- Joins a driven wheel to its shaft on a carrier robot. Datum: the wheel's mounting face, outward positive.
- Wheel: steel disc 5 mm thick, centre hole 62.4 mm, four 13.5 mm holes for M12 on a 100 mm circle.
- Shaft: 25 mm, with an 8 x 7 x 45 key sunk 4 mm, centred at -16 mm. The full diameter ends at +9 mm.
- Inboard, a spacer of 32 mm outside diameter ends at -40 mm. A fixed housing 63 mm across ends at -44 mm.
- Outboard, an M16 nut on a 32 mm washer must clamp the stack.
- Torque up to 200 N m when the brake snatches; wheel load 0.72 kN at rest, 2.2 kN in shocks.
- Splash water and fertiliser. Quantity: 240 yearly.

The bore, nose and flange are round about one axis, so the hub is turned from C45 bar, then broached, drilled and tapped. At 240 a year this avoids a forging die. Zinc plating protects it.

It runs from -40 to +10 mm. The last millimetre beyond the shaft's full diameter makes the nut clamp the hub and not the shaft's shoulder. A 62 mm nose centres the wheel.

The flange is 126 mm across and 12 mm thick, tapped M12. Screws put in from behind serve as studs. Their 18 mm heads reach a radius of 59 mm, and the flange covers them with 4 mm to spare.

At 200 N m the key pushes with 200,000 / 12.5 = 16 kN on 37 x 3 mm of keyway, or 144 MPa, which C45 carries. The barrel is 49 mm across, so 8.7 mm of wall remains over the keyway.

CAD program (FreeCAD, mm):

```python
"""Rear hub."""

import math
import FreeCAD as App
import Part
from FreeCAD import Vector

Z = Vector(0, 0, 1)
BEARING_BORE = 25
BEARING_W = 15
LEAD = 0.5
DISC_X = 400
WHEEL_PCD, WHEEL_STUDS, WHEEL_PILOT = 100, 4, 62  # four M12 on a 100 mm circle
HUB_FLANGE_D = 126
HUB_FLANGE_T = 12
HUB_NOSE = 10
SPACER_L = 20
REAR_BEARING_X = 325
KEYS = {20: (6, 6, 3.5, 2.8), 25: (8, 7, 4, 3.3), 19: (6, 6, 3.5, 2.8), 14: (5, 5, 3, 2.3)}  # DIN 6885: width, height, depth in shaft and hub


def circle_of(d, count, start=45):
    return [(d / 2 * math.cos(a), d / 2 * math.sin(a)) for a in (math.radians(start + 360 * k / count) for k in range(count))]


def drill(points, way, d, depth):
    """Holes that start at the points and run along way."""
    return [Part.makeCylinder(d / 2, depth, Vector(*point), way) for point in points]


def keyway(shaft, z0, z1):
    """The keyway of a hub about z, toward +x."""
    w, _, _, depth = KEYS[shaft]
    return Part.makeBox(shaft / 2 + depth, w, z1 - z0, Vector(0, -w / 2, z0))


REAR_HUB_X = REAR_BEARING_X + BEARING_W + SPACER_L


def make_rear_hub():
    """Keyed on the half shaft."""
    bore, back = BEARING_BORE / 2, REAR_HUB_X - DISC_X
    neck, rim, pilot = bore + 12, HUB_FLANGE_D / 2, WHEEL_PILOT / 2
    chamfer, fillet = 1, 2

    # The half section (radius, z), from the neck fillet round to its other end
    points = [Vector(r, 0, z) for r, z in [
        (neck + fillet, -HUB_FLANGE_T),
        (rim - chamfer, -HUB_FLANGE_T), (rim, -HUB_FLANGE_T + chamfer),
        (rim, -chamfer), (rim - chamfer, 0),
        (pilot, 0),
        (pilot, HUB_NOSE - chamfer), (pilot - chamfer, HUB_NOSE),
        (bore + LEAD, HUB_NOSE), (bore, HUB_NOSE - LEAD),
        (bore, back + LEAD), (bore + LEAD, back),
        (neck - chamfer, back), (neck, back + chamfer),
        (neck, -HUB_FLANGE_T - fillet),
    ]]
    inset = fillet * (1 - math.sqrt(0.5))
    middle = Vector(neck + inset, 0, -HUB_FLANGE_T - inset)
    edges = [Part.LineSegment(a, b).toShape() for a, b in zip(points, points[1:])]
    edges.append(Part.Arc(points[-1], middle, points[0]).toShape())
    hub = Part.Face(Part.Wire(edges)).revolve(Vector(0, 0, 0), Z, 360)

    hub = hub.cut(keyway(BEARING_BORE, back, HUB_NOSE))
    hub = hub.cut(drill(circle_of(WHEEL_PCD, WHEEL_STUDS), -Z, 12, HUB_FLANGE_T))  # M12
    return hub.removeSplitter()


result = make_rear_hub()
Part.show(result)
```
